At the back of a servo motor this part carries the floating rear bearing and a resolver. Take the housing's rear face as zero, positive away from the motor: the housing has an 80 mm bore, the 35 × 11 mm bearing lies from −12 to −1 mm with a spring needing 5 mm behind it, and the resolver has a 52 mm pilot 2.8 mm long, ears resting at 11.6 mm with three M3 screws on a 30 mm radius at 20, 160 and 270°, and a 30 mm rotor starting at 9 mm. Four M5 bolts with heads 8.5 × 5 mm stand at (42.5, −25.5) and its quarter turns, and four M4 cover screws at (42.5, 25.5) and its quarter turns, over a flat gasket at 11.6 mm. A 10 × 2.4 mm plug on its leads must pass near (0, 33). Loads are 86 N radially and up to 6.4 kN per M5 bolt, at 100 °C; 5,000 a year.

A380 is die cast to a 3.5 mm web with a hollow back, so that metal stands only at the outer wall, the screw bosses, the resolver's ring and four ribs. Lathe cuts then place the register, the bearing seat, the pilot and the gasket face.

The 35 H7 seat runs 17 mm deep, which gives the bearing its travel and the spring its 5 mm. Warm aluminium opens round the steel ring, so a groove 1.2 mm deep takes a 1.5 mm O-ring that lets the bearing slide but not turn. A second O-ring seals the 79.94 mm register.

The M5 heads sink to 4 mm above the housing face and end 2.6 mm below the gasket. A recess in front of the resolver's rotor leaves 2 mm for end play and heat growth. The leads pass through a 13 × 6 mm slot, wide enough for the plug even with a grommet fitted.

The model, in CadQuery:

```python
"""Rear shield."""

from math import cos, hypot, radians, sin, tan
import cadquery as cq

STOCK = 0.5  # on cast faces that are machined
DRAFT_OUT, DRAFT_IN, CAST_R = 1.0, 2.5, 0.8
LEAD_IN = 0.5
TAP_DRILL = {3: 2.5, 4: 3.3, 5: 4.2}
DRILL_POINT = 140
FLANGE_CORNER_D = 120
RIB_W = 2.5
REGISTER_D, REGISTER_L, REGISTER_BORE = 79.94, 6.5, 74  # centres each shield in the housing
RING_GROOVE_D = 77.6
RING_GROOVE_W = 2
RING_GROOVE_AT = 2.5
BODY_W = 100
BORE_D = 80
TIE_OUT, TIE_ALONG = 42.5, 25.5  # tie bolts and cover screws stand in two opposite pinwheels
TIE_SEAT = 4
REAR_L, REAR_FLAT, REAR_BEVEL = 11.6, 60, 1.0
REAR_WALL, REAR_WEB, REAR_RIB_R, REAR_RIB_L, REAR_RIB_ROOT = 3.2, 3.5, 41.5, 27, 0.7
REAR_HUB_D, REAR_HUB_L, REAR_SEAT_FLOOR, REAR_HUB_BORE = 42, 13, 4, 26
CREEP_GROOVE_D, CREEP_GROOVE_AT = 37.4, -7.5  # an O-ring lets the floating bearing slide, with some 30 N of drag, but not turn
RESOLVER_RING_D, RESOLVER_SEAT = 59, 8.5
ROTOR_ROOM_D, ROTOR_ROOM_FLOOR = 34, 7  # cast recess before the resolver's rotor, which end play and heat bring forward
TIE_BOSS, TIE_SINK, TIE_HOLE, COVER_BOSS = 13.5, 9.5, 5.5, 12.5
COVER_THREAD, COVER_DRILLED = 8, 9.3
PASSAGE_L = 13
PASSAGE_D = 6
PASSAGE_R = 33.3
REAR_BEARING = (15, 21.4, 35, 11, 6)
RESOLVER_D = 52
CLAMP_R = 30
CLAMP_ANGLES = (20, 160, 270)  # uneven, so that it goes in one way
CLAMP_BOSS, CLAMP_THREAD, CLAMP_DRILLED = 7, 7.3, 8.5


def polar(radius, angle):
    return radius * cos(radians(angle)), radius * sin(radians(angle))


def pinwheel(x, y):
    return [(x, y), (-y, x), (-x, -y), (y, -x)]


TIE_SPOTS = pinwheel(TIE_OUT, -TIE_ALONG)
COVER_SPOTS = pinwheel(TIE_OUT, TIE_ALONG)
CLAMP_SPOTS = [polar(CLAMP_R, angle) for angle in CLAMP_ANGLES]


def turned(points):
    """A turned shape, from (diameter, z) points; a third number rounds that corner."""
    corners = [(d / 2, z) for d, z, *_ in points]
    section = cq.Sketch().polygon(corners + corners[:1])
    for d, z, radius in (p for p in points if len(p) == 3):
        section.reset().vertices(cq.selectors.NearestToPointSelector((d / 2, z, 0))).fillet(radius)
    return cq.Workplane("XZ").placeSketch(section.reset()).revolve(360, (0, 0, 0), (0, 1, 0))


def band(inner, outer, start, end):
    """A plain ring."""
    return turned([(inner, start), (outer, start), (outer, end), (inner, end)])


def slope(length, draft=DRAFT_IN):
    """What draft takes off a diameter over a length."""
    return 2 * length * tan(radians(draft))


def octagon(inset=0.0):
    """The outline of rear shield, gasket and cover."""
    a = BODY_W / 2 - inset
    b = REAR_FLAT / 2 - inset * tan(radians(22.5))
    points = [(a, -b), (a, b), (b, a), (-b, a), (-a, b), (-a, -b), (-b, -a), (b, -a)]
    return cq.Wire.makePolygon([cq.Vector(x, y, 0) for x, y in points], close=True)


def disc(diameter, x=0, y=0):
    """A flat round face at z = 0."""
    return cq.Face.makeFromWires(cq.Wire.makeCircle(diameter / 2, cq.Vector(x, y, 0), cq.Vector(0, 0, 1)))


def edges_at(part, z):
    """The edges that lie flat at that height."""
    return part.edges().filter(lambda edge: all(abs(edge.positionAt(t).z - z) < 1e-3 for t in (0, 0.4, 1)))


def sunk(outline, top, bottom, draft, edge=0.0):
    """An outline drawn at z = 0, as a body that narrows downward from top to bottom."""
    shape = cq.Workplane("XY").add(outline).toPending().extrude(top - bottom, taper=draft)
    if edge:
        shape = edges_at(shape, top - bottom).fillet(edge)
    return shape.mirror("XY", (0, 0, top / 2))


def tapped_hole(size, thread, drilled):
    """A blind tapped hole from z = 0 down."""
    core = TAP_DRILL[size]
    tip = drilled + core / 2 / tan(radians(DRILL_POINT / 2))
    return turned([(0, 0), (size, 0), (size, -thread), (core, -thread), (core, -drilled), (0, -tip)])


def register_cut(face, way):
    """What the lathe takes off a shield's seat, register and O-ring groove; way: +1 if the register points to +z."""
    steps = [(FLANGE_CORNER_D + 2, 0), (REGISTER_D, 0), (REGISTER_D, RING_GROOVE_AT), (RING_GROOVE_D, RING_GROOVE_AT),
             (RING_GROOVE_D, RING_GROOVE_AT + RING_GROOVE_W), (REGISTER_D, RING_GROOVE_AT + RING_GROOVE_W),
             (REGISTER_D, REGISTER_L - LEAD_IN), (REGISTER_D - 4 * LEAD_IN, REGISTER_L + LEAD_IN), (FLANGE_CORNER_D + 2, REGISTER_L + LEAD_IN)]
    return turned([(d, face + way * z) for d, z in steps])


def at_rib_end(edge):
    """Whether an edge is one where a rib runs into the ring or the wall."""
    points = [edge.positionAt(t) for t in (0, 0.4, 1)]
    return edge.Length() < REAR_RIB_L / 2 and all(abs(abs(p.x) - abs(p.y)) < RIB_W for p in points)


def rear_casting():
    """The rear shield as it leaves the die, which parts at the gasket's face."""
    front, back = -STOCK, REAR_L + STOCK
    shield = sunk(octagon(), back, front, DRAFT_OUT)
    shield = edges_at(shield, front).chamfer(REAR_BEVEL + STOCK)

    # the hollow back, with bosses for tie bolts and cover screws
    wall = octagon(REAR_WALL)
    bosses = []
    for spots, boss, lean in ((TIE_SPOTS, TIE_BOSS, -22.5), (COVER_SPOTS, COVER_BOSS, 22.5)):
        slot = cq.Face.makeFromWires(cq.Workplane("XY").slot2D(3 * boss, boss).val())
        for i, (x, y) in enumerate(spots):
            bosses.append(slot.moved(cq.Location((x, y, 0), (0, 0, 1), 90 * i + lean) * cq.Location((boss, 0, 0))))
    hollow = cq.Face.makeFromWires(wall).cut(*bosses).Faces()[0]
    hollow = hollow.fillet2D(1, [v for v in hollow.Vertices() if wall.distance(v) < 1e-3])
    shield = shield.cut(sunk(hollow.outerWire(), back, REAR_WEB, DRAFT_IN))

    # resolver ring with its screws' bosses, and ribs to the corners
    grow = slope(back - REAR_WEB)
    ring = disc(RESOLVER_RING_D + grow).fuse(*[disc(CLAMP_BOSS + grow, x, y) for x, y in CLAMP_SPOTS]).clean().Faces()[0]
    ring = ring.fillet2D(2, [v for v in ring.Vertices()
                             if abs(v.Y) > 1 and abs(2 * hypot(v.X, v.Y) - RESOLVER_RING_D - grow) < 1e-3])
    shield = shield.union(
        cq.Workplane("XY").add(ring.outerWire()).toPending()
        .extrude(back - REAR_WEB, taper=DRAFT_IN)
        .translate((0, 0, REAR_WEB))
    )
    shield = edges_at(shield, REAR_WEB).fillet(0.9)
    shield = shield.union(
        cq.Workplane("XY", origin=(0, 0, REAR_WEB))
        .polarArray(REAR_RIB_R, 45, 360, 4)
        .rect(REAR_RIB_L, RIB_W + slope(RESOLVER_SEAT - REAR_WEB))
        .extrude(RESOLVER_SEAT - REAR_WEB, taper=DRAFT_IN)
    )
    shield = shield.edges().filter(at_rib_end).fillet(REAR_RIB_ROOT)

    # register, hub and the groove that thins the metal round it
    register = BORE_D + 2 * STOCK
    shield = shield.union(turned([
        (REGISTER_BORE, -REGISTER_L), (register, -REGISTER_L), (register + slope(REGISTER_L), front, CAST_R), (register + 3, front),
        (register + 3, 0), (REGISTER_BORE - 3, 0), (REGISTER_BORE - 3, front), (REGISTER_BORE - slope(REGISTER_L), front, CAST_R)]))
    hub = REAR_HUB_D + slope(REAR_HUB_L)
    shield = shield.union(turned([(0, -REAR_HUB_L), (REAR_HUB_D, -REAR_HUB_L), (hub, front), (0, front)]))
    shield = shield.cut(turned([(hub, front), (RESOLVER_D + 2, front), (RESOLVER_D + 1, REAR_SEAT_FLOOR + 2, 1.5),
                                (hub + 1, REAR_SEAT_FLOOR + 2, 1.5)]))

    # cored seats of bearing and resolver, sinks for the tie bolts' heads, and leads for the drills
    seat, floor, neck, pilot = REAR_BEARING[2] - 2 * STOCK, REAR_SEAT_FLOOR - STOCK, REAR_HUB_BORE - 2 * STOCK, RESOLVER_D - 2 * STOCK
    shield = shield.cut(turned([
        (0, -REAR_HUB_L), (seat, -REAR_HUB_L), (seat - slope(floor + REAR_HUB_L, 1.6), floor, CAST_R), (neck, floor),
        (neck - 0.4, ROTOR_ROOM_FLOOR), (ROTOR_ROOM_D - slope(RESOLVER_SEAT + STOCK - ROTOR_ROOM_FLOOR, 10), ROTOR_ROOM_FLOOR, CAST_R),
        (ROTOR_ROOM_D, RESOLVER_SEAT + STOCK), (pilot - 0.4, RESOLVER_SEAT + STOCK, CAST_R), (pilot, back), (0, back)]))
    sink = sunk(disc(TIE_SINK - STOCK).outerWire(), back, TIE_SEAT + STOCK, DRAFT_IN, CAST_R)
    for x, y in TIE_SPOTS:
        shield = shield.cut(sink.translate((x, y, 0)))
    pin = TAP_DRILL[4] - 0.3
    lead = cq.Workplane(obj=cq.Solid.makeCone((pin - slope(COVER_DRILLED)) / 2, pin / 2, COVER_DRILLED))
    for x, y in COVER_SPOTS:
        shield = shield.cut(lead.translate((x, y, back - COVER_DRILLED)))
    return shield


seat = REAR_BEARING[2]
shield = rear_casting().cut(register_cut(0, -1))

# bearing seat, resolver pilot and gasket face
shield = shield.cut(turned([
    (0, -REAR_HUB_L), (seat + 2 * LEAD_IN, -REAR_HUB_L), (seat, LEAD_IN - REAR_HUB_L), (seat, REAR_SEAT_FLOOR),
    (REAR_HUB_BORE, REAR_SEAT_FLOOR), (REAR_HUB_BORE, RESOLVER_SEAT), (RESOLVER_D, RESOLVER_SEAT), (RESOLVER_D, REAR_L - LEAD_IN),
    (RESOLVER_D + 2 * LEAD_IN, REAR_L), (FLANGE_CORNER_D, REAR_L), (FLANGE_CORNER_D, REAR_L + 1), (0, REAR_L + 1)]))
shield = shield.cut(band(0, CREEP_GROOVE_D, CREEP_GROOVE_AT, CREEP_GROOVE_AT + RING_GROOVE_W))

shield = (
    shield.copyWorkplane(cq.Workplane("XY", origin=(0, 0, REAR_L)))
    .pushPoints(TIE_SPOTS)
    .cboreHole(TIE_HOLE, TIE_SINK, REAR_L - TIE_SEAT, REAR_L)
)
for spots, hole in ((COVER_SPOTS, tapped_hole(4, COVER_THREAD, COVER_DRILLED)),
                    (CLAMP_SPOTS, tapped_hole(3, CLAMP_THREAD, CLAMP_DRILLED))):
    for x, y in spots:
        shield = shield.cut(hole.translate((x, y, REAR_L)))

passage = cq.Workplane("XY", origin=(0, PASSAGE_R, REAR_L)).slot2D(PASSAGE_L, PASSAGE_D).extrude(-REAR_L - 2 * STOCK)
result = shield.cut(passage)
```
